In each side cabinet of an air shower a partition separates the filter room below, at up to 580 Pa, from a dry room for electrics above. Measured from the chamber's wall face and the cabinet's middle, it meets the end walls' inner faces at 498.8 either side and the outer wall's at 298.8 in, where two seams 2.4 thick, 460 either side, reach in to 280; toward the chamber it meets the columns, 1.2 sheet whose face steps back 16 at 380 either side, and closes the 700 wide opening between their lips. Two wall panels meet 30 above it and seal there on 10 mm foam, the lower one with a middle screw in a 14 mm spacer (shank 7.1) 12 above it; M16 cable glands pass 110 in, 410 either side, and M8 pressure taps 130 and 240 in, 170 to one side, in all 600 shelves a year.

Air that leaks past this shelf is lost to the jets, so it needs an edge to weld or seal on every side. I laser-cut it from 1.2 mm stainless 304 and fold up three 20 mm flanges, which lie against the end walls and the outer wall. The pressure lifts it with at most 580 x 0.3 = 174 N, spread over the whole sheet.

- **Apron:** the fourth side turns up 60 mm, level with the column lips and 0.2 mm short of each. The panels' joint falls at its middle, so both panels seal on one flat face. The 30 mm below the joint holds the 10 mm foam and the 14 mm spacer.
- **Notches:** two slots 7.2 mm wide pass the outer wall's seams with 2.4 mm to spare on each side. Sealant closes what is left, and also the gaps along the shelf's plain edges: 2.4 mm to the columns beside the apron, and 2.4 mm at the outer wall past the seams.
- **Holes:** 16.2 mm for the glands and 8.2 for the taps, whose nuts clamp the sheet. The apron has one of 7.1 for the spacer's shank.

The part in build123d (millimetres):

```python
"""Plenum shelf."""

from functools import cache
from itertools import pairwise
from math import atan2, tan
from build123d import *

DEPTH = 1000
SHEET = 1.2
BEND = 2 * SHEET  # what a square bend takes of each leg
FLANGE = 20
CORNER_GAP = 0.2  # between the apron and each column lip
CABINET_W = 300
STANDOFF_D = {3: 4.2, 5: 7.1}
OPENING_Y, LIP_Y, REBATE = 380, 350, 16  # the rebate in which the panels lie
OUTER_SEAM_Y = 460
APRON = 60
GLAND_X = 110
GLAND_Y = 410
GLAND_D = 16
TAP_X = (130, 240)
TAP_Y = -170
TAP_D = 8
SEAM_SCREW_INSET = 18
EX, EY, EZ = Vector(1, 0, 0), Vector(0, 1, 0), Vector(0, 0, 1)


def at(origin, z=EZ, x=None):
    return Plane(origin, x_dir=x, z_dir=z).location


def grid(x_pitch, y_pitch, columns=2, rows=2):
    return [Pos((i - (columns - 1) / 2) * x_pitch, (j - (rows - 1) / 2) * y_pitch) for i in range(columns) for j in range(rows)]


def on(seats, spots):
    return [seat * spot for seat in (seats if isinstance(seats, list) else [seats]) for spot in spots]


def on_wall(y, z, x=0):
    return at((x, y, z), -EX, -EY)


GLANDS = on(Pos(GLAND_X, 0), grid(0, 2 * GLAND_Y, 1))
TAPS = [Pos(x, TAP_Y) for x in TAP_X]
APRON_SPACER = on_wall(0, APRON / 2 - SEAM_SCREW_INSET, REBATE + SHEET)


def pierce(spots, d, reach=5):
    with Locations(*spots):
        Cylinder(d / 2, 2 * reach, mode=Mode.SUBTRACT)


def block(xs, ys, zs, mode=Mode.ADD):
    with Locations(tuple(sum(span) / 2 for span in (xs, ys, zs))):
        Box(*(abs(b - a) for a, b in (xs, ys, zs)), mode=mode)


def folded(points, t=SHEET, radii=None):
    """Section of a folded sheet: one face runs through the points, and the metal lies to their left."""
    path = [Vector(*point) for point in points]
    ways = [(b - a).normalized() for a, b in pairwise(path)]
    lefts = [Vector(-way.Y, way.X) for way in ways]
    with BuildSketch() as section:
        with BuildLine():
            for side in (0, t):
                start = path[0] + lefts[0] * side
                for k, corner in enumerate(path[1:-1]):
                    turn = atan2(ways[k].cross(ways[k + 1]).Z, ways[k].dot(ways[k + 1]))
                    reach = ((radii[k] if radii else t) + (t if turn > 0 else 0)) * tan(abs(turn) / 2)
                    into = corner - ways[k] * reach + lefts[k] * side
                    Line(start, into)
                    start = corner + ways[k + 1] * reach + lefts[k + 1] * side
                    TangentArc(into, start, tangent=ways[k])
                Line(start, path[-1] + lefts[-1] * side)
            for end in (0, -1):
                Line(path[end], path[end] + lefts[end] * t)
        make_face()
    return section.sketch


def channel(width, depth, t=SHEET, lip=0):
    points = [(-width / 2, depth), (-width / 2, 0), (width / 2, 0), (width / 2, depth)]
    return folded([(lip - width / 2, depth), *points, (width / 2 - lip, depth)] if lip else points, t)


@cache
def shelf(apron):
    """A shelf that fills the cabinet; its apron lies level with the columns' lips and seats the panels."""
    near, far, end = SHEET + BEND, CABINET_W - SHEET - BEND, DEPTH / 2 - SHEET - BEND
    with BuildPart() as part:
        extrude(Plane.YZ.offset(near) * channel(DEPTH - 2 * SHEET, FLANGE), amount=far - near, dir=EX)
        block((0, REBATE + near), (-OPENING_Y - near, OPENING_Y + near), (0, SHEET), Mode.SUBTRACT)
        for y in (-OUTER_SEAM_Y, OUTER_SEAM_Y):  # notches for the outer wall's seams
            block((CABINET_W - FLANGE - 2, far), (y - near, y + near), (0, SHEET), Mode.SUBTRACT)
        extrude(Plane.XZ * folded([(REBATE, apron), (REBATE, 0), (REBATE + FLANGE, 0)]), amount=LIP_Y - CORNER_GAP, both=True)
        extrude(Plane.XZ * folded([(far - 1, 0), (CABINET_W - SHEET, 0), (CABINET_W - SHEET, FLANGE)]), amount=OUTER_SEAM_Y - near, both=True)
    return part.part


with BuildPart() as part:
    add(shelf(APRON))
    pierce(GLANDS, GLAND_D + 0.2)
    pierce(TAPS, TAP_D + 0.2)
    pierce([APRON_SPACER], STANDOFF_D[5])

result = part.part
```
